The water union of a rotary feedthrough needs the turning half of its face seal, which spins with the shaft at up to 1,500 rpm and should last three years in inhibited water at 20 °C; 200 are needed a year. It sits in a steel holder's recess, 17.1 mm wide and 5 mm deep with a 13 mm hole through its floor; measured from that floor, an O-ring 17 x 1.5 mm lies in a 19.5 mm groove centred at 2.7 mm, and a standing carbon ring, 13 mm inside and 17 mm outside, rubs on the part at 7 mm. The carbon is pressed on by a 30 N spring and up to 57 N from water at 6 bar, which fills the middle and is proof-tested at 10 bar, and a 12.3 mm tube guide must pass through in service.

The seal has to rub for three years without leaking, so I want a hard, flat face that leaves the wear to the carbon. Silicon carbide does that, and it carries the friction heat, about 0.1 x 87 N x 1.2 m/s = 10 W, into the water. The ring is pressed, sintered, ground outside and lapped; sintering alone holds the 17 mm only to about 1%, or 0.17 mm, and the recess leaves 0.1 mm.

It is plain: 17 mm outside, 13 mm inside, 7 mm long. The bore continues the holder's and clears the guide by 0.35 mm a side. At 10 bar the 2 mm wall sees 1.0 x (17² + 13²)/(17² - 13²) = 3.8 N/mm², which is little even for a ceramic. The running face stands 2 mm out of the holder, so the carbon meets only ceramic.

The O-ring, squeezed from 1.5 to 1.25 mm, both seals and drives the seat. That avoids a drive slot, where a crack could start; its grip is to be tested. The ring stands in to 16.5 mm, so a 0.5 mm chamfer starts the inner end at 16 mm.

The part in CadQuery (millimetres):

```python
"""Seal seat."""

import cadquery as cq

FACE_D = 17
FACE_BORE = 13
FACE_T = 7

result = (
    cq.Workplane("XY")
    .circle(FACE_D / 2)
    .extrude(FACE_T)
    .faces("<Z")
    .edges()
    .chamfer(0.5)
    .faces(">Z")
    .workplane()
    .hole(FACE_BORE)
)
```
